- Drives a toothed belt from a small servo motor in a robot joint; 900 a year.
- Motor shaft: 14 mm, with a 5 mm key, ending 30 mm from the motor's flange. It has no end thread.
- Belt: HTD 5M, 12 mm wide, running 10.5 to 22.5 mm from the flange. 28 teeth, set by the ratio and the belts in stock.
- The belt is slipped on from the shaft's end. The driven pulley guides its outer edge.
- The motor's plate fills the first 6 mm. Beyond 29 mm there is only a recess of 38 mm diameter, ending at 31.5 mm.
- Torque 3.2 N m at peak, in both directions, up to 6000 rpm, with quick reversals.
- Dry, closed housing.

Quick reversals favour low inertia, and the load is small: 3.2 N m at the belt's 22.3 mm pitch radius is 144 N. Aluminium 6061-T6 is enough. The blank is turned from bar, its grooves are milled and its keyway is broached.

The toothed part is 13 mm wide for the 12 mm belt. One rim, 50 mm across and 2 mm thick, stands on the motor's side only. The other side stays open, so the belt slides on with the pulley already in place.

With no thread in the shaft's end, the pulley must be held from the side. A hub of 30 mm diameter therefore runs on to the end of the shaft, and fits the recess there. It takes two M4 set screws at right angles, clear of the belt: one presses on the key, the other on the shaft, and together they take out the play that reversals would hammer. The hub keeps 5.7 mm of metal over the keyway.

CAD program (FreeCAD, mm):

```python
"""Motor pulley."""

import math
import FreeCAD as App
import Part
from FreeCAD import Vector

LEAD_IN = 0.5     # chamfer at seats and spigots


def polar(r, angle, centre=(0, 0)):
    return centre[0] + r * math.cos(math.radians(angle)), centre[1] + r * math.sin(math.radians(angle))


def tangents(circles):
    """The arcs (start, middle, end) of a band laid anticlockwise round circles (u, v, r); r < 0 is a hollow corner, 0 a sharp one."""
    normals = []
    for (u, v, r), (u2, v2, r2) in zip(circles, circles[1:] + circles[:1]):
        normals.append(math.degrees(math.atan2(v2 - v, u2 - u) - math.acos((r - r2) / math.hypot(u2 - u, v2 - v))))
    arcs = []
    for (u, v, r), a, b in zip(circles, normals[-1:] + normals, normals):
        sweep = (b - a) % 360 if r > 0 else -((a - b) % 360)
        arcs.append([polar(r, a + sweep * f, (u, v)) for f in (0, 0.5, 1)])
    return arcs


def outline(circles, z):
    """The face inside that band."""
    arcs = [[Vector(u, v, z) for u, v in arc] for arc in tangents(circles)]
    edges = []
    for arc, after in zip(arcs, arcs[1:] + arcs[:1]):
        if arc[0].distanceToPoint(arc[1]) > 1e-6:
            edges.append(Part.Arc(*arc).toShape())
        edges.append(Part.LineSegment(arc[2], after[0]).toShape())
    return Part.Face(Part.Wire(edges))


MINI_SHAFT = 30
STUB_D = 14
KEY = 5
BELT_PITCH = 5
PITCH_LINE = 0.57
GROOVE_ROOT = 1.6
GROOVE_DEPTH = 2.2
GROOVE_TIP = 0.48
GROOVE_FLARE = 6
PULLEY_TEETH = 28
PULLEY_Z, PULLEY_RIM, PULLEY_FACE, PULLEY_RIM_D = 6, 2, 13, 50
PULLEY_TOP = PULLEY_Z + PULLEY_RIM + PULLEY_FACE
MOTOR_BACK, PULLEY_HUB = 2, 30         # a motor's flange lies so far behind its pulley's z = 0; the hub runs on to the end of the shaft


def tip_radius(teeth):
    return round(teeth * BELT_PITCH / (2 * math.pi) - PITCH_LINE, 2)


KEYWAY_TO = 9.3
HUB_END = MINI_SHAFT - MOTOR_BACK
SET_SCREW, SET_SCREW_Z = (4, 6), (PULLEY_TOP + HUB_END) / 2      # one bears on the key and one on the shaft


def groove(teeth):
    """One HTD 5M groove on +x: a round root, flared flanks and rounded tips."""
    tip, flare = tip_radius(teeth), math.radians(GROOVE_FLARE)
    root = tip - GROOVE_DEPTH + GROOVE_ROOT
    side = math.degrees(flare + math.asin((GROOVE_ROOT + GROOVE_TIP - root * math.sin(flare)) / (tip - GROOVE_TIP)))
    half = [(*polar(tip + 0.1, 179 / teeth), 0), (*polar(tip - GROOVE_TIP, side), -GROOVE_TIP)]
    return [(root, 0, GROOVE_ROOT), *[(u, -v, r) for u, v, r in half[::-1]], (tip + 2, 0, 0), *half]


teeth = PULLEY_TEETH
top = PULLEY_TOP
end = PULLEY_TOP - PULLEY_FACE
rim, tip, hub, bore = PULLEY_RIM_D / 2, tip_radius(teeth), PULLEY_HUB / 2, STUB_D / 2

# The profile (radius, level), with every outer corner broken
profile = [
    (rim - LEAD_IN, PULLEY_Z), (rim, PULLEY_Z + LEAD_IN),
    (rim, end - LEAD_IN), (rim - LEAD_IN, end),
    (tip, end), (tip, top - LEAD_IN), (tip - LEAD_IN, top),
    (hub, top), (hub, HUB_END - LEAD_IN), (hub - LEAD_IN, HUB_END),
    (bore + LEAD_IN, HUB_END), (bore, HUB_END - LEAD_IN),
    (bore, PULLEY_Z + LEAD_IN), (bore + LEAD_IN, PULLEY_Z),
]
section = Part.Face(Part.makePolygon([Vector(r, 0, z) for r, z in profile + profile[:1]]))
pulley = section.revolve(Vector(0, 0, 0), Vector(0, 0, 1), 360)

# Set screw threads
for axis in (Vector(1, 0, 0), Vector(0, 1, 0)):
    pulley = pulley.cut(Part.makeCylinder(SET_SCREW[0] / 2, hub - 6, axis * 6 + Vector(0, 0, SET_SCREW_Z), axis))

# Belt grooves
tool = outline(groove(teeth), end).extrude(Vector(0, 0, top - end))
pulley = pulley.cut([tool.rotated(Vector(0, 0, 0), Vector(0, 0, 1), k * 360 / teeth) for k in range(teeth)])

# Keyway
pulley = pulley.cut(Part.makeBox(KEYWAY_TO, KEY, HUB_END - PULLEY_Z, Vector(0, -KEY / 2, PULLEY_Z)))

result = pulley.removeSplitter()
Part.show(result)
```
